- The robot's tool face, to ISO 9409-1-40-4-M6: spigot of 50, recess of 25, four M6 on a circle of 40, and a 6 mm dowel on the same circle.
- It is bolted to the last reducer's output: a hub 34 across with eight M3 threads on a circle of 18 and a centre hole of 11, 3 deep.
- The tool face lies 10 mm in front of that hub.
- The reducer's fixed housing, 55 across, ends 2 mm behind the hub's face. Its eight M3 screw heads, on a circle of 49, reach 1 mm in front of that face. Neither may be touched.
- Payload 6 kg. Peaks at the joint: 37 Nm of bending, 16 Nm of twist.
- Tools are changed often.
- 40 a year, in a dry hall.

The standard leaves only 2 mm of metal outside each M6 thread, and tools go on and off often. I therefore turn the flange from C45 rather than aluminium.

The disc is 8.5 thick. Behind it a boss of 42 stands 1.5 proud and sits on the hub, so the disc clears the fixed screw heads by 0.5. The heads' inner edges lie at a radius of 21.75, which is 0.75 outside the boss. A spigot of 10.96 centres it. If the M6 threads were open at the back, a tool screw that stood out by 0.5 would strike the fixed heads and could jam the axis. Their holes therefore end on a flat floor 7.5 deep, and the threads are milled, as a tap needs more room at its end. The wide boss backs that floor: 2.5 mm of metal lie behind most of the screw's end, where a boss of 32 would leave 1. A screw that is too long stops there and feels tight, yet doesn't clamp the tool. The screws' reach is therefore measured on each tool before it is fitted. Tool screws may reach at most 7 into the flange, and every tool's drawing must say so.

The M3 heads lie in the recess and are 3 high. A recess 4 deep would leave only 1 mm free, too little to centre a tool in. It is therefore 7 deep, which leaves 4 mm free and 3 mm of metal under the heads. They carry the twist by friction: 16 / 0.009 = 1.8 kN. At a friction of 0.15 that asks about 1.5 kN of preload from each of eight screws, which M3 of class 12.9 can give. The screws are M3x10, go in with thread locker, and enter the hub by 7 of its 8.75 of thread; M3x12 would strike the bottom.

The peak of 37 Nm pulls at the screws' circle with 37 / (π x 0.009²), or 145 N/mm. At the recess's wall, 3.5 further out, that is 145 x 9 / 12.5, or 105 N/mm. It bends the 3 mm of metal there with 6 x 105 x 3.5 / 3² = 245 MPa, and C45 yields above 300.

A tool may centre in the recess or on the spigot of 50, but nothing on it may enter the recess by more than 3.5. A tool with a longer boss must have it shortened.

The dowel hole is reamed to 5.98, so the pin stays in the flange when a tool is taken off. Blackening is enough against rust indoors.

The part in CadQuery (millimetres):

```python
"""Tool flange. ISO 9409-1-40-4-M6; its face is z = 0."""

import cadquery as cq

FLANGE_REACH = 80
CUP6 = {"length": 25, "out_pcd": 18, "out_count": 8}  # the last reducer; diameter and length are those of a CSD-14-2UH
LEAD = 0.5
PLAY = 0.04
SEAT6 = 45
ISO_SPIGOT = 50
ISO_PCD = 40
ISO_RECESS = 25
DOWEL_SEAT = {3: 2.98, 6: 5.98, 10: 9.98}  # reamed for a press fit
CLEAR = {3: 3.4, 4: 4.5, 5: 5.5, 6: 6.6, 8: 9, 10: 11}

back = FLANGE_REACH - SEAT6 - CUP6["length"]
spigot = (ISO_SPIGOT - PLAY) / 2
pilot = (11 - PLAY) / 2
recess = ISO_RECESS / 2
bore = 6.5 / 2

# Half section as (r, z). Every outer corner is chamfered.
profile = [
    (recess + LEAD, 0),
    (spigot - LEAD, 0),
    (spigot, LEAD),
    (spigot, 8.5 - LEAD),
    (spigot - LEAD, 8.5),
    (21, 8.5),
    (21, back - LEAD),
    (21 - LEAD, back),
    (pilot, back),
    (pilot, back + 2 - LEAD),
    (pilot - LEAD, back + 2),
    (bore + LEAD, back + 2),
    (bore, back + 2 - LEAD),
    (bore, 7 + LEAD),
    (bore + LEAD, 7),
    (recess, 7),
    (recess, LEAD),
]

result = (
    cq.Workplane("XZ")
    .polyline(profile)
    .close()
    .revolve(360, (0, 0, 0), (0, 1, 0))
    .copyWorkplane(cq.Workplane("XY"))
    # Threads at their major diameter
    .polarArray(ISO_PCD / 2, 45, 360, 4)
    .circle(6 / 2)
    .cutBlind(7.5)  # milled down to a flat floor, which stops a long tool screw
    .pushPoints([(ISO_PCD / 2, 0)])
    .circle(DOWEL_SEAT[6] / 2)
    .cutBlind(back)
    .polarArray(CUP6["out_pcd"] / 2, 0, 360, CUP6["out_count"])
    .circle(CLEAR[3] / 2)
    .cutBlind(back)
)
```
